We need a push button that carries a finger's press from the top of a cleaning robot down to a small switch on its circuit board. Take the middle of the switch head's top face as datum, z up.

The head is 2.4 mm square, moves 0.25 mm and needs 1.6 N. The deck above has a 17 mm hole with a recess 20.4 mm across, whose floor is at z 8.7. A top panel lies from z 10.6 to 13.6 and has a 17.5 mm hole. All are on one axis. The button must look flush, must not fall out when the robot is turned over, and must spare the switch when someone leans on it. The panel goes on from above once the button lies in the deck, and the deck is then lowered with both onto the board.

Two go into each robot, so 200,000 a year.

The button stands on its switch and needs no spring of its own. I mould it in ABS as a cap 17 mm across, which leaves 0.25 mm all round in the panel, with its top 0.1 mm proud.

A flange 19.4 mm across is too wide for the panel's hole, so the panel traps it with 0.3 mm of play. Its underside is at z 9.3, 0.6 mm above the recess. A normal press uses the switch's 0.25 mm. A harder one bends the board by another 0.35 mm, and then the flange lands on the deck and takes the load.

The cap is hollow, with a side wall of about 1.3 mm and a top of 1.8 mm. From its ceiling a cross-shaped stem, 5 mm wide with 1 mm arms, runs 11.9 mm down to the switch. A cross stays stiff with far less plastic behind the visible face than a solid post, and it still meets the small head if the button sits off centre. Its arms are thin at the root, because ABS wants 60% of the top's 1.8 mm there at most: 1.3 mm would be 72%, and a faint cross might sink into the face. 1 mm is 56%, and the draft leaves 0.75 mm at the tip.

The part in CadQuery (millimetres):

```python
"""Button. Stands on its switch; the flange is trapped under the top panel, and lands on the deck if it is pressed hard.
z is counted from the floor under the robot: the middle of the switch head's top face, the brief's datum, lies at z 68.4."""

import cadquery as cq

RIB_DRAFT = 0.6  # tall ribs and deep cores
DECK_TOP = 78
PANEL_LOW = 79
PANEL_TOP = 82
BUTTON_D = 17
BUTTON_FLANGE = 1.2
BUTTON_LOW = DECK_TOP - 0.3
BOARD_Z, BOARD_T = 59.5, 1.6

KEY_Z = BOARD_Z + BOARD_T
KEY_H = 7.3

r, ceiling = BUTTON_D / 2, PANEL_TOP - 1.7
button = (
    cq.Workplane("XZ")
    .polyline([
        (0, PANEL_TOP + 0.1),
        (r - 0.4, PANEL_TOP + 0.1),
        (r - 0.1, PANEL_TOP - 0.2),
        (r, PANEL_LOW - 0.3),
        (r + BUTTON_FLANGE, PANEL_LOW - 0.3),
        (r + BUTTON_FLANGE, BUTTON_LOW),
        (r - 1.3, BUTTON_LOW),
        (r - 1.4, ceiling),
        (0, ceiling),
    ])
    .close()
    .revolve(360, (0, 0, 0), (0, 1, 0))
)

# arms under 60% of the top's thickness, against sink marks
arms = cq.Workplane("XY", origin=(0, 0, ceiling))
stem = arms.rect(5, 1).extrude(KEY_Z + KEY_H - ceiling, taper=RIB_DRAFT).union(
    arms.rect(1, 5).extrude(KEY_Z + KEY_H - ceiling, taper=RIB_DRAFT)
)

result = button.union(stem)
```
